Design the thin three-stud filler of a brick-built toy robot. It packs out the hull between bricks, ties its rear together and carries ornaments on the nose.

Datum is the middle of its foot. Below, it takes three studs in a row at -8, 0 and 8 mm, each 4.82 mm across and 1.7 mm high. On top it offers three studs at the same places, for sockets 4.8 mm wide. The stud face lies 3.2 mm above the foot, because neighbouring stacks must come out level. Pieces beside it start 4.1 mm from its middle line, and 12.1 mm from the middle at its ends.

A child presses it on and pulls it off by hand; expect about 3 N a stud. It is used indoors and must fit any bricks of the format. We need 600,000 a year.

Height and stud places are given, so what is left to decide is how the underside grips and how the plate moulds cleanly. I mould it in ABS, which is stiff, springs a little and holds a fit of 0.02 mm.

The outside is 7.8 by 23.8 mm, leaving 0.2 mm to each neighbour. The hollow is 4.8 mm wide at its mouth, so the 1.5 mm side walls press on every stud. Two solid pins, 3.2 mm across, hang at -4 and 4 mm; each just touches the studs on either side of it and stops the row from sliding lengthwise.

The roof is 1.2 mm thick. Solid studs on it would make lumps that sink, so each is cored from below by a 2.6 mm hole that leaves a 1.2 mm crown. Walls, pins and studs have half a degree of draft, and the mould simply opens at the foot without slides.

CAD program (FreeCAD, mm):

```python
"""Plate 1x3."""

import math

import FreeCAD as App
import Part
from FreeCAD import Vector

U = 8  # stud and hole pitch
PLATE = 3.2
GAP = 0.1  # each face stands this far inside the grid
CLUTCH = 0.02  # of studs, which come apart by hand; the moulds of studs, sockets, pins and holes are matched to 0.01
SOCKET = 4.8  # at its mouth; it narrows by the draft, as the stud does
STUD_D = SOCKET + CLUTCH
STUD_H = 1.7
STUD_CORE = 2.6
BAR = 3.2
ROOF = 1.2
LEAD = 0.2  # lead-in of studs
DRAFT = 0.5
LEAN = math.tan(math.radians(DRAFT))


def rectangle(width, length, z):
    x, y = width / 2, length / 2
    return Part.makePolygon([Vector(-x, -y, z), Vector(x, -y, z), Vector(x, y, z), Vector(-x, y, z), Vector(-x, -y, z)])


def prism(width, length, z0, z1):
    """A block that narrows from z0 to z1 by the draft."""
    shrink = 2 * LEAN * abs(z1 - z0)
    return Part.makeLoft([rectangle(width, length, z0), rectangle(width - shrink, length - shrink, z1)], True, True)


def post(d, z0, z1, at=(0, 0)):
    """A round post that narrows from z0 to z1 by the draft."""
    h = abs(z1 - z0)
    return Part.makeCone(d / 2, d / 2 - LEAN * h, h, Vector(*at, z0), Vector(0, 0, z1 - z0))


def cells(nx, ny):
    return [((i - (nx - 1) / 2) * U, (j - (ny - 1) / 2) * U) for i in range(nx) for j in range(ny)]


def stud(x, y, z):
    r = STUD_D / 2
    shank = post(2 * (r + 0.3 * LEAN), z - 0.3, z + STUD_H - LEAD, (x, y))
    tip = Part.makeCone(r - LEAN * (STUD_H - LEAD), r - LEAD, LEAD, Vector(x, y, z + STUD_H - LEAD))
    return shank.fuse(tip)


def add_studs(piece, spots, z, roof=ROOF):
    """Studs on the piece in hand, cored from below."""
    piece = piece.multiFuse([stud(x, y, z) for x, y in spots]).removeSplitter()
    depth = STUD_H - ROOF + roof + 0.2
    for x, y in spots:
        base = Vector(x, y, z + STUD_H - ROOF - depth)
        piece = piece.cut(Part.makeCone(STUD_CORE / 2, STUD_CORE / 2 - GAP, depth, base))
    return piece


def skin(nx, ny, height):
    return prism(nx * U - 2 * GAP, ny * U - 2 * GAP, 0, height)


def room(nx, ny, z0, z1):
    """The hollow that takes nx by ny studs, between walls and pins."""
    grow = 2 * LEAN * (z1 - z0)
    void = prism((nx - 1) * U + SOCKET, (ny - 1) * U + SOCKET, z0, z1)
    for spot in cells(max(nx - 1, 1), max(ny - 1, 1)):
        void = void.cut(post(BAR + grow, z1, z0, spot))
    return void


nx = 1
ny = 3
height = PLATE

piece = skin(nx, ny, height)
piece = piece.cut(room(nx, ny, 0, height - ROOF))
piece = add_studs(piece, cells(nx, ny), height)

result = piece.removeSplitter()
Part.show(result)
```
